A small gear motor turns a toy's turret, and this part fixes it. Each toy has two, one for each aiming axis: 120,000 a year.

Datum: the middle of the motor's front face, with the shaft along +z. The gearbox is 12 × 10 mm, with a 4 mm boss standing 0.8 mm high round the 3 mm shaft. It has two M1.6 threads, 1.5 mm deep, at x = ±4.5; their screws are 3 mm long with heads 3.2 mm across and 1.3 mm high. A clutch flange, 8 mm across, turns on the shaft from z = 3.1 up.

The housing offers two posts, 4.8 mm across, at x = ±13, with their ends at z = 2.8 and pilot holes for 2.6 mm screws. The clutch slips at 88 N mm, with an 18 N side force on its pinion.

The loads are small: 88 N mm across posts 26 mm apart is 3.4 N on each, and the side force adds about 9 N. A flat ABS plate is enough, 33 × 10 × 2.8 mm, moulded with its holes.

The clutch decides the section. M1.6 heads on top of a 2.8 mm plate would reach z = 4.1 and foul the flange at 3.1. So a slot 3.8 mm wide is sunk to z = 1.5 across both screws. The heads then end at 2.8, 0.3 mm below the clutch, and the 3 mm screws use the full 1.5 mm of thread in the gearbox.

A 4.2 mm hole takes the motor's boss and centres the shaft. The ears keep the full 2.8 mm and have 2.9 mm clearance holes. Their screws enter from the motor's side, clear of the gearbox. The plate is symmetrical end to end, so either end may go to either post.

The model, in build123d:

```python
"""Motor bracket."""

from build123d import *

CLEAR = 2.9
BRACKET = 2.8
BRACKET_EARS = 13
BRACKET_SEAT = 1.5
N20_H = 10
N20_SCREWS = 9

with BuildPart() as bracket:
    with BuildSketch():
        RectangleRounded(2 * BRACKET_EARS + 7, N20_H, 3)
        Circle(2.1, mode=Mode.SUBTRACT)
        with GridLocations(N20_SCREWS, 0, 2, 1):
            Circle(0.9, mode=Mode.SUBTRACT)
        with GridLocations(2 * BRACKET_EARS, 0, 2, 1):
            Circle(CLEAR / 2, mode=Mode.SUBTRACT)
    extrude(amount=BRACKET)
    with BuildSketch(Plane.XY.offset(BRACKET_SEAT)):  # the motor's screws lie under the clutch
        SlotCenterToCenter(N20_SCREWS, 3.8)
    extrude(amount=BRACKET, mode=Mode.SUBTRACT)

result = bracket.part
```
